A robot's serving tray tilts up to 3 degrees fore and aft on two of these, one on each side. Distances count outward from the face of a fixed 6 mm steel plate, which has an M5 thread on the tilt axis. The tray hangs on a 4 mm plate with a flanged plastic bush of 8 mm bore, which reaches from 9.6 to 15.1 mm; its 15 mm flange faces the fixed plate. The bush must turn freely, with a few tenths of end play, and the tray mustn't slip off. With a full tray and a guest leaning on it, one side carries up to 840 N across the axis. It runs dry, indoors, and 240 a year are needed.

The bush runs 12 mm out from the plate, so the load tips the axle as well as shearing it. I turn a stepped sleeve: a 20 mm collar, 9.4 mm long, stands on the plate, and a 7.95 mm journal carries the bush. An M5 screw through the 5.2 mm bore clamps it, with a washer that keeps the tray on.

840 N x 12.4 mm is 10.4 N m; over the collar's 9.5 mm radius, the screw must hold about 1,100 N, and an M5 gives around 6 kN. Friction must also keep the collar from sliding under the 840 N; at a coefficient of 0.15 that takes 5,600 N, so little is spare. If the collar does slip, it moves 0.1 mm and rests on the screw, which 840 N shears at only some 60 MPa. The 6 kN sets the material. It presses on the journal's end, 21 mm² after chamfering, with about 280 MPa, which would crush mild steel, so I use quenched and tempered 42CrMo4. Bending adds only some 60 MPa.

The journal ends at 15.3 mm, which leaves the bush 0.2 mm at each end.

The part in build123d (millimetres):

```python
"""Pivot axle."""

from build123d import *

LEAD_IN = 0.5  # chamfer on the collar's edge at the plate
HEAD_X = 136.4
HEAD_T = 6
CHEEK_X = 153
AXLE_COLLAR_D, PLAY = 20, 0.05
AXLE_COLLAR_L = CHEEK_X - 1.2 - HEAD_X - HEAD_T  # leaves 0.2 behind the bush's flange
PIVOT_AXLE = dict(d=8, journal=5.9, screw=5)


def outline(corners):
    """A face through corners (x, y) or (x, y, radius), rounded where a radius is given."""
    face = Face(Wire.make_polygon([c[:2] for c in corners]))
    for x, y, radius in (c for c in corners if len(c) > 2 and c[2]):
        face = face.fillet_2d(radius, [face.vertices().sort_by_distance((x, y, 0))[0]])
    return face if face.normal_at().Z > 0 else -face


def axle_profile(d, journal, screw):
    """A hollow axle: its screw clamps its collar on the head plate."""
    r, bore, collar, end = (d - PLAY) / 2, screw / 2 + 0.1, AXLE_COLLAR_D / 2, AXLE_COLLAR_L + journal
    return [(bore, end), (r - 0.3, end), (r, end - 0.3), (r, AXLE_COLLAR_L), (collar, AXLE_COLLAR_L), (collar, LEAD_IN), (collar - LEAD_IN, 0), (bore, 0)]


corners = axle_profile(**PIVOT_AXLE)

with BuildPart() as part:
    with BuildSketch(Plane.XZ):
        add(outline(corners))
    revolve(axis=Axis.Z)

result = part.part
```
